Each pair of pruning shears uses two of these, each to fix one hard steel jaw inside its own sheet-metal handle. The handle is a channel, 12.3 mm wide outside, with 2 mm walls. The jaw's tang is 3.4 mm thick and must be held flat against one wall; the rest of the channel is empty.

- Holes, in order: 5.6 mm in the first wall; 4.6 mm in the tang and in the second wall.
- The handle is already painted, so fixing must be gentle.
- One of the two also ends the closing stroke. The other jaw, 3.4 mm thick, lands on it right beside the tang with 1,185 N, square to its axis.
- The joint is never undone, and sees rain and sap.
- Quantity: 200,000 a year.

The tang has to be pressed against one wall across an empty gap, so the rivet has a shoulder. It is 5.4 mm in diameter and 6.9 mm long: the channel's 12.3 mm less the tang's 3.4 and the wall's 2. It passes the 5.6 mm hole and pushes on the tang, while a 4.6 mm shank goes on through the tang and the second wall.

C10C steel is soft enough to be cold headed and then flared at assembly. A 2.5 mm bore right through lets the tail flare under a light force, which spares the paint. Both heads are 6.2 mm across and 0.8 mm high, with rounded rims. The surface is blackened, which holds off rust only while it is kept oiled.

The stop load crosses from the shoulder into the tang through the hollow shank. Its area is π/4 x (4.6² - 2.5²) = 11.7 mm², so 1,185 N gives a mean shear of 101 MPa. The middle of the load is 1.7 mm out from the tang, so it also bends the shank: 1,185 x 1.7 = 2,015 N·mm on a section modulus of 8.72 mm³ is 231 MPa. Together they make √(231² + 3 x 101²) = 290 MPa, which may be past the yield of so soft a steel, and a hard squeeze can tilt the rivet slightly. Its shoulder has only 0.1 mm of room all round in the first wall's hole, and then leans on that wall, 5.9 mm from the tang. Even if the shank then resisted no bending at all, the wall would take 1,185 x 1.7 / 5.9 = 341 N, and the 844 N left would shear the shank at 72 MPa, which it can bear. One design serves both places.

CAD program (FreeCAD, mm):

```python
"""Rivet, drawn as set: until then its tail is a straight tube that passes the holes."""

import FreeCAD as App
import Part
from FreeCAD import Vector

JAW = 3.4
RIVET_HEAD_D, RIVET_HEAD_H, RIVET_EDGE_R, RIVET_BORE = 6.2, 0.8, 0.5, 2.5
RIVET_D = 4.6  # the shank swells and fills its holes as it is set
SHOULDER_D = 5.4
SHEET = 2
CHANNEL_PLAY = 1.5
CHEEK_FACE = JAW + SHEET
CHANNEL_W = 2 * CHEEK_FACE + CHANNEL_PLAY
SHOULDER_LENGTH = CHANNEL_W - CHEEK_FACE

top = RIVET_HEAD_H
bottom = -CHANNEL_W - RIVET_HEAD_H

head = Part.makeCylinder(RIVET_HEAD_D / 2, RIVET_HEAD_H)
shoulder = Part.makeCylinder(
    SHOULDER_D / 2, SHOULDER_LENGTH, Vector(0, 0, -SHOULDER_LENGTH)
)
shank = Part.makeCylinder(
    RIVET_D / 2, CHANNEL_W - SHOULDER_LENGTH, Vector(0, 0, -CHANNEL_W)
)
tail = Part.makeCylinder(RIVET_HEAD_D / 2, RIVET_HEAD_H, Vector(0, 0, bottom))
bore = Part.makeCylinder(RIVET_BORE / 2, top - bottom + 2, Vector(0, 0, bottom - 1))

rivet = head.multiFuse([shoulder, shank, tail]).cut(bore)

end_edges = [
    edge
    for edge in rivet.Edges
    if min(abs(edge.CenterOfMass.z - top), abs(edge.CenterOfMass.z - bottom)) < 1e-4
]
rivet = rivet.makeFillet(RIVET_EDGE_R, end_edges)

result = rivet
Part.show(result)
```
